- Hand-lever hub of a vacuum pump's inlet valve. It covers the stem's end and limits the swing to 90°.
- Datum: the stem's axis and the flat face of the valve body.
- Stem: 10 mm across, ends 15.5 mm above the flat.
- Lever: an 8 mm rod screwed into the stem. Its axis crosses the stem's 5.2 mm above the flat and rises 20° outward. The full 8 mm starts 6.8 mm from the crossing.
- Stops: two screw heads, 5.5 mm across, at radius 10 mm, reaching 3.5 mm above the flat. Washers under them are 0.5 mm thick. Shut, they lie 135° and 315° anticlockwise from the lever, seen from outside; the lever opens anticlockwise.
- A cover disc, 20 x 1 mm, closes the top.
- Load: 40 N at the grip's end, 71 mm from the stem's axis.
- Pipe clamps begin 24.45 mm above and below the stem's axis.
- 3,000 a year, for indoor use.

The hub turns the lever's push into a stop against two screw heads. It is pressed from phenolic powder, which is stiff and gives the curved slots directly. The lever's hole is drilled afterwards, because at 20° it would need a slide in the mould.

Two slots in the underside run round the screw heads. They are 5.85 mm wide, and their centre lines span 88°. The 0.35 mm of extra width adds 1° at each end, which makes 90°. At 3 mm deep they clear the heads by 0.2 mm, with the hub's base 0.7 mm above the flat.

The push gives 40 N x 71 mm = 2.8 N·m, or 2,840 / (2 x 10) = 142 N on each head. Over 5.5 x 2.8 mm that is 9 MPa.

The base is 33 mm across, which leaves at least 3 mm outside the slots. A 13 mm boss follows the lever to 20 mm from where it crosses the stem's axis, so the rod is held over 13 mm of its length. The rod also keeps the hub on the stem. At the base, the boss's corners swing 24.0 mm from the stem's axis and clear the pipe clamps by 0.4 mm.

CAD program (build123d, mm):

```python
"""Lever hub. z runs outward along the stem's axis from the hub's base, 0.7 mm above the valve body's flat; the lever points to +x."""

from collections import namedtuple
from functools import cache
from math import cos, radians, sin, tan
from build123d import *

UP = (0, 0, 1)
DOWN = (0, 0, -1)
FAR = (0, 1, 0)
Bore = namedtuple("Bore", "at way d depth kind", defaults=["drill"])  # kind: drill, flat, ream, tap or sink
PITCH = {2.5: 0.45, 3: 0.5, 4: 0.7, 5: 0.8, 6: 1, 8: 1, 12: 1.5, 14: 1.5}


def slope(length, angle):
    return length * tan(radians(angle))


DRAFT = 1.5
STEM_D = 10
HUB_H = 18
HUB_CAP_D = 20
HUB_CAP_T = 1
STOP_R, STOP_D, STOP_ANGLES = 10, 5.5, (135, 315)
LEVER_Z = 4.5
LEVER_TILT = 20
LEVER_WAY = (cos(radians(LEVER_TILT)), 0, sin(radians(LEVER_TILT)))
LEVER_HOLE = lambda z, start, d, depth, kind: Bore(tuple(Vector(0, 0, z) + Vector(LEVER_WAY) * start), tuple(-Vector(LEVER_WAY)), d, depth, kind)
HUB_HOLES = [LEVER_HOLE(LEVER_Z, 20, 8.1, 18, "drill")]


def facing(at, way):
    return Plane(at, z_dir=way).location


def turned(points):
    """A solid of revolution about z."""
    with BuildPart() as solid:
        with BuildSketch(Plane.XZ) as outline:
            Polygon(*[p[:2] for p in points], align=None)
            for r, z, corner in (p for p in points if len(p) == 3):
                fillet(outline.vertices().sort_by_distance((r, z, 0))[0], corner)
        revolve(axis=Axis.Z)
    return solid.part


def peg(at, way, d, length, draft=DRAFT):
    """A drafted boss or core pin."""
    return facing(at, way) * turned([(0, 0), (d / 2, 0), (d / 2 - slope(length, draft), length), (0, length)])


def pilot(hole):
    """Diameter and depth of the drill that makes a hole, or goes before its tap or reamer."""
    if hole.kind == "tap":
        return hole.d - PITCH[hole.d], hole.depth + 2 * PITCH[hole.d]
    return (round(hole.d - 0.2, 1), hole.depth + 1) if hole.kind == "ream" else (hole.d, hole.depth)


def drill(holes):
    for hole in holes:
        d, depth = pilot(hole)
        outline = [(0, 0), (hole.d / 2, 0), (hole.d / 2, hole.depth), (d / 2, hole.depth), (d / 2, depth), (0, depth + slope(d / 2, 20) * (hole.kind != "flat"))]
        outline = [(0, 0), (hole.d / 2, 0), (0, hole.depth)] if hole.kind == "sink" else list(dict.fromkeys(outline))
        add(facing(hole.at, hole.way) * turned(outline), mode=Mode.SUBTRACT)


def arc_slot(arc, width, mode=Mode.ADD):
    r, first, last = arc
    SlotArc(Edge.make_circle(r, start_angle=first, end_angle=last), width, mode=mode)


@cache
def hub_moulding():
    with BuildPart() as hub:
        with BuildSketch(Plane((0, 0, LEVER_Z), x_dir=FAR, z_dir=LEVER_WAY)):
            Circle(6.5)
            Polygon((-7.3, -15), (7.3, -15), (6.45, 0.4), (-6.45, 0.4), align=None)
        extrude(amount=20)
        split(bisect_by=Plane.XY)
        add(turned([(0, 0), (16.5, 0), (13.75, HUB_H, 2.5), (0, HUB_H)]))
        add([peg((0, 0, HUB_H), DOWN, HUB_CAP_D + 0.3, HUB_CAP_T, 0), peg((0, 0, HUB_H), DOWN, STEM_D, HUB_H, -0.6)], mode=Mode.SUBTRACT)
        with BuildSketch():  # the stop screws' heads run here
            for a in STOP_ANGLES:
                arc_slot((STOP_R, a - 89, a - 1), STOP_D + 0.35)
        extrude(amount=3, dir=UP, mode=Mode.SUBTRACT)
    return hub.part


with BuildPart() as hub:
    add(hub_moulding())
    drill(HUB_HOLES)

result = hub.part
```
